A small brushed motor drives a gear train through this first gear. Heights are from the motor's front face.

- Motor shaft: 1.0 mm, plain, ending at 2.1 mm. A fixed boss round it reaches 0.7 mm.
- Mating wheel: 45 teeth, module 0.25, 20° pressure angle, profile shift -0.5, from 1.2 to 2.0 mm high, free to drop 0.1 mm or rise 0.2 mm. Its axis is 6.875 mm away.
- Reduction in this mesh: 4.5 to 1.
- Another gear turns overhead from 2.4 mm.
- Torque 3.3 mN m at stall, speed up to 22,000 rpm, both directions, greased.
- It must not slip on the shaft, and there is no room for a screw or key.
- Needed: 100,000 a year.

A ratio of 4.5 against 45 teeth means 10 teeth. At that count a standard tooth would be undercut, so the profile shift is +0.5, which also matches the wheel's -0.5 at 6.875 mm centres.

The tooth load is small: 3.3 mN m / 1.25 mm = 2.6 N. Brass carries that, and C360 comes as drawn pinion wire with the teeth already formed. Each piece is then only faced, chamfered, drilled, parted and reamed, which is quick at 100,000 a year.

The bore is 0.98 mm for a press fit on the 1.0 mm shaft. The root diameter of 2.1 mm leaves 0.56 mm of brass round it to hold the press. The length is 1.3 mm: set flush with the shaft's end, it covers at least 0.7 mm of the wheel's 0.8 mm face through its axial play and clears the motor's boss by 0.1 mm. Chamfers of 0.1 mm ease the bore onto the shaft and break the tooth ends.

The model, in FreeCAD:

```python
"""Motor pinion. z = 0 is its lower end, which sits 0.8 mm above the motor's front face."""

import math
import FreeCAD as App
import Part
from FreeCAD import Vector

SMALL_LEAD_IN = 0.1
MOTOR_PINION = (0.25, 10, 0.5, 3.18, 2.1)  # module, teeth, profile shift, tip diameter, root diameter; topped, to a tip land of over 0.35 module
PRESSURE_ANGLE, BACKLASH = 20, 0.015  # each gear's teeth are that much thin
ROOT_FILLET = 0.3  # in modules
GEAR_CHAMFER = 0.1
MOTOR_PINION_W = 1.3
MOTOR_PINION_BORE = 0.98  # reamed H7, a press fit on the shaft


def tip_d(gear):
    return gear[3]


def root_d(gear):
    return gear[4]


def tooth_gaps(gear):
    """The gaps between involute teeth with rounded roots, with the first tooth on +X."""
    module, teeth, shift = gear[:3]
    pressure = math.radians(PRESSURE_ANGLE)
    root, rim, base = root_d(gear) / 2, (tip_d(gear) + module / 5) / 2, module * teeth / 2 * math.cos(pressure)
    half_gap = (math.pi / 2 - 2 * shift * math.tan(pressure) + BACKLASH / module) / teeth
    foot = max(root + module / 3, base)

    def flank(r, side):
        roll = math.acos(min(base / r, 1))
        turn = side * (half_gap - math.tan(pressure) + pressure + math.tan(roll) - roll)
        return Vector(r * math.cos(turn), r * math.sin(turn), 0)

    radii = [foot + (rim - foot) * (k / 4) ** 2 for k in range(5)]  # two arcs to a flank, the shorter where it curves most
    fillet = ROOT_FILLET * module
    sides, floor = [], []
    for side in (-1, 1):
        # the rounded corner between the straight foot of the flank and the floor of the gap
        start = flank(foot, side)
        corner = start * (root / start.x)
        slope = math.atan2(abs(start.y), start.x)
        setback = fillet * math.tan((math.pi / 2 - slope) / 2)
        on_foot = corner + Vector(math.cos(slope), side * math.sin(slope), 0) * setback
        on_floor = corner - Vector(0, side * setback, 0)
        center = on_floor + Vector(fillet, 0, 0)
        to_corner = corner - center
        middle = center + to_corner * (fillet / to_corner.Length)
        floor.append(on_floor)

        # from the floor out to the rim
        sides.append([
            Part.Arc(on_floor, middle, on_foot).toShape(),
            Part.LineSegment(on_foot, start).toShape(),
            Part.Arc(*[flank(r, side) for r in radii[:3]]).toShape(),
            Part.Arc(*[flank(r, side) for r in radii[2:]]).toShape(),
        ])
    bottom = Part.LineSegment(*floor).toShape()
    top = Part.Arc(flank(rim, 1), Vector(rim, 0, 0), flank(rim, -1)).toShape()

    gap = Part.Face(Part.Wire(sides[0][::-1] + [bottom] + sides[1] + [top]))
    return [gap.rotated(Vector(0, 0, 0), Vector(0, 0, 1), (k + 0.5) * 360 / teeth) for k in range(teeth)]


def rim(gear, width):
    """The blank of a row of teeth, with their ends chamfered."""
    blank = Part.makeCylinder(tip_d(gear) / 2, width)
    blank = blank.makeChamfer(GEAR_CHAMFER, [e for e in blank.Edges if isinstance(e.Curve, Part.Circle)])
    return blank.rotated(Vector(0, 0, 0), Vector(0, 0, 1), 180 / gear[1])  # the seam lies in a gap


pinion = rim(MOTOR_PINION, MOTOR_PINION_W)
pinion = pinion.cut([gap.extrude(Vector(0, 0, MOTOR_PINION_W)) for gap in tooth_gaps(MOTOR_PINION)])
pinion = pinion.cut(Part.makeCylinder(MOTOR_PINION_BORE / 2, MOTOR_PINION_W))
pinion = pinion.cut(Part.makeCone(MOTOR_PINION_BORE / 2 + SMALL_LEAD_IN, MOTOR_PINION_BORE / 2, SMALL_LEAD_IN))

result = pinion
Part.show(result)
```
